Between a drone camera's right flank and the aluminium plate beside it, something must stop vibration and hold the camera's tilt by friction; 1,000 a year. The plate stands 0.6 mm from the flank and is 2.5 mm thick at its two windows, but 4 mm along the upper window's top and rear edges. In mm from the craft's midpoint and the ground, as (y rearward, z up), the upper window has corners (-55.6, 26.5), (-67.4, 26.5), (-68.6, 23.7), (-76.5, 23.7), (-80.9, 13.7), (-64.2, 13.7), (-62.3, 17), and the lower one (-65, 12.3), (-73, 12.3), (-73.8, 11.4), (-81.3, 11.4), (-80.2, 9.4), (-73.2, 9.4), (-71.6, 7.5), (-66.9, 7.5). Two M2 screws with 3 mm heads enter the 14 g camera through the windows. The lower is the pivot, at (-68.3, 9.2); the upper, 16 mm away, swings from 10° to 29° rearward of vertical. No metal may join camera and plate.

Silicone suits a part that must be soft, grip by friction and live outdoors, and a mould gives it in one piece. A 0.6 mm flange fills the gap between flank and plate. Two plugs rise from it and fill the windows, so the plate locates the damper without glue.

The plugs are 3.56 mm high when free. The screw heads squeeze them by a tenth to 3.2 mm, 0.1 mm above the plate's outer face at 0.6 + 2.5 = 3.1 mm. Beside the 4 mm rim only the gap seen from the side keeps metal off metal, and at 10° a rim at z = 26.5 mm is too close: the upper head's edge reaches z = 9.2 + 16 cos 10° + 1.5 = 26.46 mm, 0.04 mm under it, while the screw has 0.05 mm of play in its slot. The upper plug's top edge is therefore at z = 26.8 mm, and the plate's designer is asked to raise the window's top edge and its rim by 0.3 mm to match, which leaves 0.34 mm. The plate's M2 screw from above, at y = -64.6, then needs a 0.3 mm washer under its head, also asked of the plate's designer, or its tip would stand 0.3 mm into the window. The mould is not to be cut before both are agreed: in a window left at z = 26.5 mm the plug is 0.3 mm too high, and the head can still touch the rim.

The pivot screw has a 2.1 mm hole. The upper one runs in a curved slot of the same width, whose ends stop the tilt at 10° and 29°. Three ribs on the flange, 0.8 mm wide and 0.3 mm high, are pressed flat by the plate and supply the friction; how well they hold has to be tried. An opening in the upper plug has no screw to carry.

CAD program (CadQuery, mm):

```python
"""Right camera damper."""

import math
import cadquery as cq

M2 = 2
RAIL_X = 12.6
NOSE_T = 4
NOSE_X = RAIL_X - NOSE_T / 2
CAMERA_W = 20
CAMERA_HOLES = 16
PIVOT_Y, PIVOT_Z = -68.3, 9.2
TILT, TILT_RANGE = 25, (10, 29)  # degrees rearward of vertical: a point on the arc of the upper screw's slot, and its two ends
DAMPER_FACE_X = 13.2
RIB_W, RIB_H = 0.8, 0.3
DAMPER_RIBS = [((-65.5, 13), (-71.5, 13)), ((-70, 24.8), (-75, 24.8)), ((-77.6, 23.3), (-81.2, 15.2))]
NOSE_WINDOWS = (
    [(-55.6, 26.8, 0.8), (-67.4, 26.8, 0.8), (-68.6, 23.7, 0.8), (-76.5, 23.7, 0.8), (-80.9, 13.7, 0.8), (-64.2, 13.7, 0.8), (-62.3, 17, 2)],  # the top edge is 0.3 above the plate's present one, which has to rise as much to clear the upper screw's head at 10 degrees
    [(-65, 12.3, 0.8), (-73, 12.3, 0.8), (-73.8, 11.4, 0.8), (-81.3, 11.4, 0.8), (-80.2, 9.4, 0.8), (-73.2, 9.4, 0.8), (-71.6, 7.5, 0.8), (-66.9, 7.5, 0.8)],
)


def outline(corners):
    """A sketch through corners (x, y, radius)."""
    points = [(x, y) for x, y, _ in corners]
    sketch = cq.Sketch().polygon(points + points[:1])
    for x, y, radius in corners:
        sketch = sketch.vertices(cq.selectors.NearestToPointSelector((x, y, 0))).fillet(radius).reset()
    return sketch


def upper_screw(tilt, radius=CAMERA_HOLES):
    """(y, z) of the camera's upper screws, or of a point at another radius from the pivot."""
    return (PIVOT_Y + radius * math.sin(math.radians(tilt)), PIVOT_Z + radius * math.cos(math.radians(tilt)))


SQUEEZE = 0.1  # the dampers are drawn free: the screw heads squeeze their plugs, and the cage presses their ribs flat, which holds the tilt
DAMPER_FLANGE = NOSE_X - CAMERA_W / 2
DAMPER_T = (DAMPER_FACE_X - CAMERA_W / 2) / (1 - SQUEEZE)

# A flange on the camera's flank, at x = 0, and two plugs that fill the nose plate's windows.
damper = (
    cq.Workplane("YZ")
    .placeSketch(outline([(-55.4, 27.4, 1), (-76.8, 27.4, 1), (-84, 11.2, 1), (-79.6, 6.2, 1), (-66.2, 6.2, 1)]))
    .extrude(-DAMPER_FLANGE)
)

for (y0, z0), (y1, z1) in DAMPER_RIBS:
    rib = (
        cq.Workplane("YZ")
        .center((y0 + y1) / 2, (z0 + z1) / 2)
        .slot2D(math.hypot(y1 - y0, z1 - z0) + RIB_W, RIB_W, math.degrees(math.atan2(z1 - z0, y1 - y0)))
        .extrude(-(DAMPER_FLANGE + RIB_H))
    )
    damper = damper.union(rib)

for window in NOSE_WINDOWS:
    damper = damper.union(cq.Workplane("YZ").placeSketch(outline(window)).extrude(-DAMPER_T))

opening = (
    cq.Workplane("YZ")
    .placeSketch(outline([(-63.2, 21.6, 1), (-75.2, 21.6, 1.2), (-77.8, 15.5, 0.8), (-65.6, 15.5, 1)]))
    .extrude(-DAMPER_T)
)
pivot_hole = cq.Workplane("YZ").center(PIVOT_Y, PIVOT_Z).circle(M2 / 2 + 0.05).extrude(-DAMPER_T)

# the camera's range of tilt
inner = CAMERA_HOLES - (M2 + 0.1) / 2
outer = CAMERA_HOLES + (M2 + 0.1) / 2
track = (
    cq.Workplane("YZ")
    .moveTo(*upper_screw(TILT_RANGE[0], inner))
    .threePointArc(upper_screw(TILT, inner), upper_screw(TILT_RANGE[1], inner))
    .tangentArcPoint(upper_screw(TILT_RANGE[1], outer), relative=False)
    .threePointArc(upper_screw(TILT, outer), upper_screw(TILT_RANGE[0], outer))
    .tangentArcPoint(upper_screw(TILT_RANGE[0], inner), relative=False)
    .close()
    .extrude(-DAMPER_T)
)

result = damper.cut(opening).cut(pivot_hole).cut(track)
```
